The moving table of a dovetail slide carries 15.9 kg and up to 5.1 N m of roll, and a nut inside drives it with up to 155 N. Heights count from the rail's underside. The rail's 45° ways meet 17.6 mm each side of centre at 16.4 mm, and its top is at 19.1 mm. An open channel runs along its middle, 15.4 mm wide from 11.2 to 14.6 mm and widening from there at 45° to 24.4 mm at the top. Four plastic angle pads, 1.5 mm thick and 22 mm long, go between table and ways, centred 13.5 mm either side of mid-length; each has two 3.08 mm pegs on the back of its upper leg, 3 mm long, 15 mm apart and 2.6 mm from the pad's corner. The upright nut is 19.09 mm across and stands from 16.7 to 30.9 mm, with a 15 × 8 mm key below, 1 mm off centre. A 10 mm screw passes through it at 22.6 mm, and a 10-32 set screw must reach its side at 25.7 mm. The key lies along the slide, and its offset is away from the set screw. The payload bolts on at 31 mm by four 6-32 threads, 40.64 mm along by 18.54 mm across. Length is limited to 55 mm. About 0.15 mm of wear must be taken up without new parts. Make 800 a year.

The table has to wrap the rail, hold the nut firmly and still close up as the pads wear. I mill it from 6061-T6 flat bar, 50 × 45.75 mm. Both vees are cut in one clamping, which keeps them parallel.

For the wear, two 0.8 mm slits on one side, one from above and one from below, overlap by 5.6 mm and leave a web 2 mm thick. The jaw hangs on that web, and two 8-32 bolts at 13.5 mm either side of mid-length, in line with the pads, draw it in. I estimate 0.16 mm of take-up at 0.7 of yield. The slits come last, since they free the jaw.

The nut's bore is 19 mm H6 with a floor at 16.7 mm and a slot for the key. An 11.5 mm passage clears the screw by 0.75 mm all round. The peg holes are 3 mm, for a press fit, and square to the vee's upper face. Payload threads are 7.9 mm deep.

The model, in CadQuery:

```python
"""Carriage."""

import math
import cadquery as cq

DECK_Z = 31  # carriage face
AXIS_Z = 22.6  # lead screw
PATTERN_L, PATTERN_W = 40.64, 18.54  # hole pattern of the slide family
UNC6 = (3.505, 0.794, 2.7)  # 6-32 UNC
UNC8 = (4.166, 0.794, 3.4)  # 8-32 UNC
UNF10 = (4.826, 0.794, 4.05)  # 10-32 UNF
DRILL_POINT = 140  # carbide drills leave this cone in blind holes
LEAD_IN = 0.3  # chamfer at the nut's bore, the payload threads and the set screw's thread
WAY_Y, WAY_Z = 17.6, 16.4  # where the two 45 degree faces of a way would meet
CAR_L, CAR_W = 50, 45.75
SKIRT_Z, BELLY_Z = 13.3, 15.5
PAD_T = 1.5
PAD_PLAY = 0.03
PAD_X = 13.5
PEG_HOLE = 3
PEG_PITCH, PEG_Y, PEG_DEEP = 15, 2.6, 3.8  # PEG_Y: from the vee's root
VEE_Y = WAY_Y + (PAD_T + PAD_PLAY) * math.sqrt(2)  # root of the carriage's vee, level with the way's edge
LIP_Y, ROOF_Z, ROOF_IN_Y = 16.9, 20, 11.5
ROOF_OUT_Y = VEE_Y + WAY_Z - ROOF_Z
PASSAGE_D = 11.5
MOUNT_DEEP, MOUNT_DRILL_DEEP = 7.9, 10
SLIT_W = 0.8
TOP_SLIT_Y, TOP_SLIT_Z = 16.6, 23  # the jaw hangs on the web between the two slits, and takes up 0.16 at 0.7 of yield
LOW_SLIT_Y, LOW_SLIT_Z = 13.8, 28.6
FIT_X, FIT_Z = 13.5, 23.5  # places of the fit bolts
FIT_CLEAR, FIT_SPOT_D, FIT_SPOT = 4.5, 8.4, 0.5
MESH_Z = 25.7  # a set screw reaches the nut's side here
CAR_EDGE, CAR_CORNER = 0.3, 0.4
NUT_BORE = 19
NUT_Z0 = 16.7
KEY_L = 15
KEY_W = 8
KEY_Y = 1
BOTH = (-1, 1)


def mirrored(half):
    """A closed outline from its half on the positive side."""
    return [*half, *((-a, b) for a, b in reversed(half))]


def drilled(d, depth, point=DRILL_POINT, mouth=0.0, thread=None):
    """What a drill takes out below z = 0. mouth: its chamfer; thread: diameter and depth of a tapped length."""
    r = d / 2
    top = thread[0] / 2 if thread else r
    rim = [(top + mouth, 0), (top, -mouth)] if mouth else [(top, 0)]
    step = [(top, -thread[1]), (r, -thread[1])] if thread else []
    tip = (0, -depth - r / math.tan(math.radians(point / 2)))
    return (
        cq.Workplane("XZ")
        .polyline([(0, 0), tip, (r, -depth), *step[::-1], *rim[::-1]])
        .close()
        .revolve(360, (0, 0, 0), (0, 1, 0))
        .val()
    )


def tapped(thread, depth, drill_depth, mouth=0.0):
    return drilled(thread[2], drill_depth, mouth=mouth, thread=(thread[0], depth))


def pad_places():
    """In the carriage: two pads in the -y vee, then two in the +y vee."""
    return [
        cq.Location((0, 0, 0), (0, 0, 1), turn) * cq.Location((s * PAD_X, VEE_Y, WAY_Z), (1, 0, 0), 135)
        for turn in (180, 0)
        for s in BOTH
    ]


def peg_places():
    """In a pad: the roots of its pegs, z pointing out of their holes."""
    return [cq.Location((s * PEG_PITCH / 2, PEG_Y, 0)) for s in BOTH]


side = CAR_W / 2
half = [
    (ROOF_IN_Y - ROOF_Z + BELLY_Z, BELLY_Z), (ROOF_IN_Y, ROOF_Z), (ROOF_OUT_Y, ROOF_Z), (VEE_Y, WAY_Z),
    (LIP_Y, WAY_Z - VEE_Y + LIP_Y), (LIP_Y, SKIRT_Z), (side, SKIRT_Z), (side, DECK_Z),
]
carriage = (
    cq.Workplane("YZ")
    .polyline(mirrored(half))
    .close()
    .extrude(CAR_L / 2, both=True)
    .edges("|Z")
    .edges("<Y or >Y")
    .chamfer(CAR_CORNER)
    .faces(">Z")
    .edges()
    .chamfer(CAR_EDGE)
)

# screw passage, and the two slits that free the jaw
openings = (
    cq.Workplane("YZ")
    .moveTo(0, AXIS_Z)
    .circle(PASSAGE_D / 2)
    .moveTo(TOP_SLIT_Y, TOP_SLIT_Z + DECK_Z / 2)
    .rect(SLIT_W, DECK_Z)
    .moveTo(LOW_SLIT_Y, (LOW_SLIT_Z + SKIRT_Z) / 2)
    .rect(SLIT_W, LOW_SLIT_Z - SKIRT_Z)
    .extrude(CAR_L, both=True)
)
carriage = carriage.cut(openings)

nut_bore = drilled(NUT_BORE, DECK_Z - NUT_Z0, 180, LEAD_IN)
carriage = carriage.cut(nut_bore.moved(cq.Location((0, 0, DECK_Z))))

# payload holes, 6-32 UNC
mount = tapped(UNC6, MOUNT_DEEP, MOUNT_DRILL_DEEP, LEAD_IN)
for sx in BOTH:
    for sy in BOTH:
        carriage = carriage.cut(mount.moved(cq.Location((sx * PATTERN_L / 2, sy * PATTERN_W / 2, DECK_Z))))

# slot for the nut's key
key_slot = (
    cq.Workplane("XY", origin=(0, KEY_Y, NUT_Z0))
    .slot2D(KEY_L, KEY_W)
    .extrude(BELLY_Z - NUT_Z0)
)
carriage = carriage.cut(key_slot)

for d, depth in ((FIT_SPOT_D, FIT_SPOT), (FIT_CLEAR, side - LOW_SLIT_Y), (UNC8[0], side)):
    carriage = carriage.cut(
        cq.Workplane("XZ", origin=(0, side, FIT_Z))
        .pushPoints([(s * FIT_X, 0) for s in BOTH])
        .circle(d / 2)
        .extrude(depth)
    )

set_screw = drilled(UNF10[0], side, 180, LEAD_IN)
carriage = carriage.cut(set_screw.moved(cq.Location((0, -side, MESH_Z), (1, 0, 0), 90)))

peg_hole = drilled(PEG_HOLE, PEG_DEEP)
for seat in pad_places():
    for peg in peg_places():
        carriage = carriage.cut(peg_hole.moved(seat * peg))

result = carriage
```
